The electronics on top of a transport drone's frame need a rain cover that lets satellite signals through and doesn't disturb a compass. From the frame's centre at arm-axis level, with x to the nose, the deck's top is at z 31. Its rim runs through x 207 at the nose, (186, 86), (109, 164), (0, 140), (-109, 164) and (-186, 86), then straight across the tail at x -186, alike on both sides; a lower plate of the same outline has its top at z -29. A rubber strip on the deck, 4 mm high, stands 2.1 mm out past the rim and must be pressed all round. Four separate screw blocks, 16 mm across, are bonded under the cover's roof at x ±56 and y ±124; they stand on the deck, and M4 screws from below hold them down. Units reach z 61 within x ±93 and y ±50, and a receiver at x 155, 50 mm across, reaches z 45. Four arm collars, 56 mm across, leave along the diagonals at z 0 out to radius 214. It lives in sun and rain, and 120 are needed a year.

At 120 a year, one forming tool is cheaper than an injection mould of this size. I vacuum form ASA, which stands sunlight and lets the receiver see the sky. The wall is 1.75 mm.

The rim lies 6 mm outside the plates at z -29, and the sides lean in by 3 degrees so that the shell leaves its tool. At deck level they have come in by 60 x tan 3° = 3.1 mm. The inner face then clears the deck by 1.1 mm and presses the rubber strip by about 1 mm.

The roof falls in facets from a ridge at z 86, which leaves about 10 mm over the outer edges of the electronics. A shallow flute runs along the ridge. Four notches, 60 mm wide and open at the bottom, end at z 30. They leave 2 mm round each collar, so the cover lifts straight off with the arms in place.

The part in CadQuery (millimetres):

```python
"""Canopy."""

import math
import cadquery as cq

CORE = 29  # half the room between the plates
CANOPY_NOSE, CANOPY_END, CANOPY_HIP, CANOPY_WAIST = 213, (192, 89), (110, 171), 146  # plan at the rim
CANOPY_ROOF = ((8, 86), (38, 76), (90, 66), (200, 43))  # half section, from the ridge outward
FLUTE_R, FLUTE_DEPTH = 8, 1.5  # along the ridge
NOSE_FACET = ((128, 0, 86), (210, 0, 50), (190, 87, 58))
TAIL_FACET = ((-125, 0, 86), (-190, 50, 66), (-190, 0, 66))
CANOPY_DRAFT, CANOPY_T, CANOPY_EDGE = 3, 1.75, 3
NOTCH_W, NOTCH_TOP, NOTCH_FROM = 60, 30, 180


def canopy_plan(inset, z):
    (end_x, end_y), (hip_x, hip_y) = CANOPY_END, CANOPY_HIP
    return (
        cq.Workplane("XY", origin=(0, 0, z))
        .moveTo(hip_x, -hip_y)
        .lineTo(end_x, -end_y)
        .lineTo(CANOPY_NOSE, 0)
        .lineTo(end_x, end_y)
        .lineTo(hip_x, hip_y)
        .threePointArc((0, CANOPY_WAIST), (-hip_x, hip_y))
        .lineTo(-end_x, end_y)
        .lineTo(-end_x, -end_y)
        .lineTo(-hip_x, -hip_y)
        .threePointArc((0, -CANOPY_WAIST), (hip_x, -hip_y))
        .close()
        .offset2D(-inset, "intersection")
    )


def facet(corners, sink):
    """The plane through three corners, sunk into the canopy."""
    a, b, c = (cq.Vector(*corner) for corner in corners)
    normal = (b - a).cross(c - a).normalized()
    if normal.z < 0:
        normal = normal * -1
    return cq.Plane(a - normal * sink, b - a, normal)


def room_above(plane):
    """A block on the plane, larger than the canopy."""
    return cq.Workplane(plane).rect(4 * CANOPY_NOSE, 4 * CANOPY_NOSE).extrude(2 * CANOPY_NOSE)


def canopy_body(wall, below=10):
    """The canopy's solid form, less a wall all round; it runs on below the rim."""
    sink, slope = CANOPY_T + CANOPY_EDGE, math.tan(math.radians(CANOPY_DRAFT))
    half, foot = CANOPY_ROOF[-1][0], -CORE - 2 * below
    section = (
        cq.Workplane("YZ")
        .polyline([(-half, 2 * foot), (half, 2 * foot), *CANOPY_ROOF[::-1], *[(-y, z) for y, z in CANOPY_ROOF]])
        .close()
        .offset2D(-sink, "intersection")
        .extrude(2 * CANOPY_NOSE, both=True)
    )
    core = (
        canopy_plan(sink - 2 * below * slope, foot)
        .extrude(CANOPY_ROOF[0][1] - foot, taper=CANOPY_DRAFT)
        .intersect(section)
    )
    for corners in (NOSE_FACET, [(x, -y, z) for x, y, z in NOSE_FACET], TAIL_FACET):
        core = core.cut(room_above(facet(corners, sink)))

    # the outer skin of the thickened core, filled
    shells = core.solids().val().shell([], sink - wall).Shells()
    skin = max(shells, key=lambda shell: shell.Area())
    flute = (
        cq.Workplane("YZ", origin=(-CANOPY_NOSE, 0, CANOPY_ROOF[0][1] - FLUTE_DEPTH + FLUTE_R))
        .circle(FLUTE_R + wall)
        .extrude(2 * CANOPY_NOSE)
    )
    return (
        cq.Workplane(obj=cq.Solid.makeSolid(skin))
        .intersect(room_above(cq.Plane.XY(origin=(0, 0, -CORE - below))))
        .cut(flute)
    )


notches = (
    cq.Workplane("XY", origin=(0, 0, NOTCH_TOP))
    .polarArray(NOTCH_FROM, 45, 360, 4)
    .rect(NOTCH_W, NOTCH_W, centered=(False, True))
    .extrude(-2 * NOTCH_TOP)
)

canopy = (
    canopy_body(0)
    .intersect(room_above(cq.Plane.XY(origin=(0, 0, -CORE))))
    .cut(canopy_body(CANOPY_T))
    .cut(notches)
)

result = canopy
```
